The gear cap closes the top of a prosthetic ankle's actuator and hangs it from the frame. Take the cylinder axis at the joint face as datum. Inside turn a wheel 25.8 mm across on the axis and a 12 mm pinion at (13.5, −11.8), and a fixed 15 mm boss, 6.9 mm high, stands at (11.9, 17.0). The boss holds a rotary valve. A 2 × 5 mm pin, half of it in the cap's roof at (11.2, 21.0), keys the valve's sleeve and stops its spool at both ends of a 90° turn. An 8 × 3.5 mm thrust bearing above the wheel and a 7 × 3 mm ball bearing above the pinion both start 7 mm up.

The pivot is a needle bearing, 16 mm across and 12 mm wide, with its axis along x, 20.5 mm up. It swings by 15° in a frame window 13.4 mm wide and 27 mm long, with 13.5 mm free above the pivot. It pushes with up to 3.3 kN and pulls with about 0.5 kN. The chamber holds oil at up to 1 MPa. Sweat can reach the part. Yearly need: five.

Cap and eye are one milling in 7075-T7351, so the 3.3 kN goes from the pivot into the walls without another joint. The lug is 12 mm thick, as wide as the bearing, which leaves room for a shim on each side of it in the window.

The chamber is 7 mm deep under a 4.5 mm roof, and both gear bearings are sunk into that roof. Between the thrust bearing's seat and the eye 2 mm of metal remain. Over the eye the crown is only 1 mm, because it sees just the 0.5 kN pull. Its bearing is pressed in by 0.02 mm and no more, since 7075 under steady tension can crack in sweat. Even that leaves about 0.02 / 16 × 72 GPa = 90 MPa round the eye, and across the plate's thickness the stronger T6 temper can crack from about 50 MPa. That is why the cap is milled from T7351 plate, which stands about 300 MPa there. It yields some 15% sooner than T6, at about 400 MPa, still far above the press's 90 MPa.

An O-ring groove 1.4 mm wide and 0.8 mm deep follows the chamber's edge. Four ears, 3 mm thick, take M2.5 screws outside it. Two dowel holes keep the bearings in line with the body.

The model, in CadQuery:

```python
"""Gear cap."""

import math
import cadquery as cq


def polar(radius, angle, about=(0, 0)):
    return (about[0] + radius * math.cos(math.radians(angle)), about[1] + radius * math.sin(math.radians(angle)))


DOWEL_ROOM = 0.6  # drilled beyond a reamer's end
EYE_PRESS = 0.02  # leaves 90 MPa round the eye: 7075-T7351 stands that in sweat, T6 doesn't
SEATED = 0.008
EYE_Z, CAP_H, CEILING_Z, EAR_T, CAP_EDGE_R = 20.5, 11.5, 7, 3, 1.5
LUG_T, LUG_W, LUG_TOP, LUG_R = 12, 21, 29.5, 5
MODULE = 0.5
HELIX = 25
PINION_TEETH = 20
WHEEL_TEETH = 45
CENTRES = MODULE * (PINION_TEETH + WHEEL_TEETH) / 2 / math.cos(math.radians(HELIX))
MOTOR_ANGLE, VALVE_ANGLE, VALVE_OFFSET = -41, 55, 20.8
AXIS, MOTOR, VALVE = (0, 0), polar(CENTRES, MOTOR_ANGLE), polar(VALVE_OFFSET, VALVE_ANGLE)
ACCUMULATOR = (19.2, 1.6)
CAP_SCREWS = [polar(18.1, -76.5), polar(10.7, -35, MOTOR), polar(11.6, 36, VALVE), polar(18.1, 89.5)]
CAP_DOWELS, CAP_DOWEL_D, CAP_DOWEL_L = [(23.7, -6), (23.7, 9)], 2, 5
HEAD_ROOM_D = 5.2
BOSS_R = 2.8
FLANGE = [
    (AXIS, 16.8, 1.6),
    (CAP_SCREWS[0], BOSS_R, 1.6),
    (MOTOR, 9.6, 1.6),
    (CAP_SCREWS[1], BOSS_R, 0),
    (ACCUMULATOR, 7.3, 0),
    (CAP_SCREWS[2], BOSS_R, 1.6),
    (VALVE, 10.5, 1.6),
    (CAP_SCREWS[3], BOSS_R, 1.6),
]
CAP_WALL = [(*FLANGE[0][:2], 2.6), (*FLANGE[2][:2], 0), FLANGE[4], (*FLANGE[6][:2], 2.6)]
CHAMBER = [(AXIS, 14.1, 4), (MOTOR, 6.9, 0), (VALVE, 7.8, 4)]
CAP_SEAL_OFFSET, CAP_SEAL_W, CAP_SEAL_DEPTH = 1.2, 1.4, 0.8
TOP_RELIEF_D = 5.6
RELIEF_DEPTH = 0.3
SPOOL_D = 8
VALVE_TURN = 90
STOP_PIN = polar(SPOOL_D / 2, VALVE_ANGLE + VALVE_TURN / 2, VALVE)  # keys the sleeve, and stops the spool for homing
CLEARANCE = {1.6: 1.8, 2: 2.2, 2.5: 2.7, 3: 3.4, 4: 4.5, 5: 5.5}
BEARINGS = {"top": (3, 7, 3, 4.3), "screw": (4, 9, 4, 8.8), "thrust": (3, 8, 3.5, 7.8), "pinion": (6, 12, 4, 8.2), "eye": (6, 16, 12, 9)}  # bore, outside, width, inner ring or shaft washer


def lobed(lobes, grow=0.0):
    """The outline round a ring of lobes, grown by an even margin."""
    links = []
    for (a, ra, hollow), (b, rb, _) in zip(lobes, lobes[1:] + lobes[:1]):
        gap, heading = math.dist(a, b), math.degrees(math.atan2(b[1] - a[1], b[0] - a[0]))
        if hollow:
            leave = heading - math.degrees(math.acos((gap**2 + (ra + hollow) ** 2 - (rb + hollow) ** 2) / (2 * gap * (ra + hollow))))
            centre = polar(ra + hollow, leave, a)
            arrive = math.degrees(math.atan2(centre[1] - b[1], centre[0] - b[0]))
            middle = polar(hollow - grow, leave + 180 - (leave - arrive) % 360 / 2, centre)
        else:
            leave = arrive = heading - math.degrees(math.acos((ra - rb) / gap))
            middle = None
        links.append((leave, arrive, middle))
    outline = cq.Workplane("XY").moveTo(*polar(lobes[0][1] + grow, links[-1][1], lobes[0][0]))
    for (centre, radius, _), (b, rb, _), (_, start, _), (end, arrive, middle) in zip(lobes, lobes[1:] + lobes[:1], links[-1:] + links, links):
        sweep = (end - start) % 360
        outline = outline.threePointArc(polar(radius + grow, start + sweep / 2, centre), polar(radius + grow, start + sweep, centre))
        target = polar(rb + grow, arrive, b)
        outline = outline.threePointArc(middle, target) if middle else outline.lineTo(*target)
    return outline.close()


def turned(profile, at):
    """Revolves (radius, height) corners about a vertical axis through at."""
    return cq.Workplane("XZ").polyline(profile).close().revolve(360, (0, 0, 0), (0, 1, 0)).translate(at)


def pocket(at, d, depth, lead):
    """A flat-bottomed bore up from at, with a lead-in chamfer."""
    return turned([(0, 0), (d / 2 + lead, 0), (d / 2, lead), (d / 2, depth), (0, depth)], at)


def reamed(at, d, depth):
    """A reamed hole up from at, with the drill's end beyond it."""
    drill_r, end = d / 2 - 0.1, depth + DOWEL_ROOM
    return turned([(0, 0), (d / 2, 0), (d / 2, depth), (drill_r, depth), (drill_r, end), (0, end + drill_r * math.tan(math.radians(20)))], at)


def seat(bearing):
    return BEARINGS[bearing][1] - (EYE_PRESS if bearing == "eye" else SEATED)


def seal_track():
    """The O-ring groove round the gear chamber."""
    outer = lobed(CHAMBER, CAP_SEAL_OFFSET + CAP_SEAL_W / 2).extrude(CAP_SEAL_DEPTH)
    return outer.cut(lobed(CHAMBER, CAP_SEAL_OFFSET - CAP_SEAL_W / 2).extrude(CAP_SEAL_DEPTH))


cap = lobed(CAP_WALL).extrude(CAP_H).faces(">Z").edges().fillet(CAP_EDGE_R)
cap = cap.union(lobed(FLANGE).extrude(EAR_T))
cap = cap.cut(cq.Workplane("XY", origin=(0, 0, EAR_T)).pushPoints(CAP_SCREWS).circle(HEAD_ROOM_D / 2).extrude(CAP_H))
cap = cap.cut(cq.Workplane("XY").pushPoints(CAP_SCREWS).circle(CLEARANCE[2.5] / 2).extrude(EAR_T))

lug = (
    cq.Workplane("XY", origin=(0, 0, CAP_H))
    .box(LUG_T, LUG_W, LUG_TOP - CAP_H, centered=(True, True, False))
    .edges("|X and >Z")
    .fillet(LUG_R)
    .faces(">X")
    .workplane(origin=(0, 0, EYE_Z))
    .hole(seat("eye"))
    .edges(cq.selectors.RadiusNthSelector(-1))
    .chamfer(0.3)
)
cap = cap.union(lug)

cap = cap.cut(lobed(CHAMBER).extrude(CEILING_Z))
cap = cap.cut(seal_track())
for centre, kind in ((AXIS, "thrust"), (MOTOR, "top")):
    cap = cap.cut(pocket((*centre, CEILING_Z), seat(kind), BEARINGS[kind][2], 0.3))
cap = cap.cut(cq.Workplane("XY", origin=(*MOTOR, CEILING_Z)).circle(TOP_RELIEF_D / 2).extrude(BEARINGS["top"][2] + RELIEF_DEPTH))
for p in CAP_DOWELS:
    cap = cap.cut(reamed((*p, 0), CAP_DOWEL_D, CAP_DOWEL_L / 2 + 0.5))
cap = cap.cut(reamed((*STOP_PIN, CEILING_Z), CAP_DOWEL_D, CAP_DOWEL_L / 2))

result = cap
```
